In a picking robot's arm drive, a forked coupler straddles a link that carries two sealed 6000 bearings. We need the washer between each bearing and the fork's cheek.

Take z = 0 at the bearing's outer side face, z rising toward the cheek. The link's side is at z = 1.5, and its bearing seat, 26 mm across, stays open to there. The cheek's inner face is at z = 2.55 before the fork is drawn tight. The inner ring is 10 by 15.1 mm; seal and outer ring turn relative to it and must not be touched. A 9.98 mm pin passes through.

The clamped joint may press on the washer with 8 kN. The fork is slid over sideways with both washers already lying in place, and they mustn't drop or shift. 1,440 a year, dry air, no grease.

The washer must press on the inner ring only, yet keep near centre whenever the bore is empty. One plain ring can't do both, so I turn a stepped one from 303 stainless bar.

A boss 15 mm across and 0.4 high bears on the inner ring and holds the wider part off the seal. The rim, 25.5 mm across, lies in the mouth of the 26 mm seat with 0.25 mm all round, which keeps the washer near centre while the fork passes. The rim ends level with the link's side. Nothing holds the washer endways, though: with the bore upright the lower one drops out, and with the bore level a knock can tip either out. So a fitting pin holds both until the fork is on. It is 9.8 mm across and 25.6 mm long, and has an 8 x 1 mm O-ring near each end, in a groove 8.4 mm across and 1.4 mm wide whose middle is 1.2 mm from the end.

On the pin an O-ring stands out to 10.35 mm, so the washer's 10.1 mm bore squeezes it. At only 0.1 N per millimetre of its 32 mm round, and a friction of 0.5, it holds 1.6 N; the washer's 4.8 g weigh 0.05 N. Push the fitting pin through washers and bearings, with a thumb on the far washer, until it is flush with one of them. The two washers measure 26 mm over their outer faces, so neither end stands in the fork's way. Once the cheeks cover the bosses the washers can't fall, and the joint's own pin pushes the fitting pin out. Change an O-ring that is nicked.

A second 15 mm boss stands 1 mm proud for the cheek. The total is 2.5 mm, so the fork has 0.05 mm to spare on each side. The bore is 10.1 mm. At the chamfered outer face, 8 kN on 73 mm² is 110 MPa.

The model, in OpenSCAD:

```openscad
// Coupler washer.

$fn = 96;

LINK_PIN_D = 10;
LINK_SUNK = 1.5;  // the bearings lie so deep in their seats
LINK_WASHER = [25.5, 15, 0.4, 1];  // the washer on each: its rim, its bosses, and their heights inside and outside
LEAD = 0.3;

// The O-rings of the fitting pin grip the bore until the fork is on
bore = (LINK_PIN_D + 0.1) / 2;
top = LINK_SUNK + LINK_WASHER[3];

rim = LINK_WASHER[0] / 2;
boss = LINK_WASHER[1] / 2;

module washer() {
    rotate_extrude()
        polygon([
            [bore, top - LEAD],
            [bore + LEAD, top],
            [boss - LEAD, top],
            [boss, top - LEAD],
            [boss, LINK_SUNK],
            [rim, LINK_SUNK],
            [rim, LINK_WASHER[2]],
            [boss, LINK_WASHER[2]],
            [boss, 0],
            [bore, 0]
        ]);
}

washer();
```
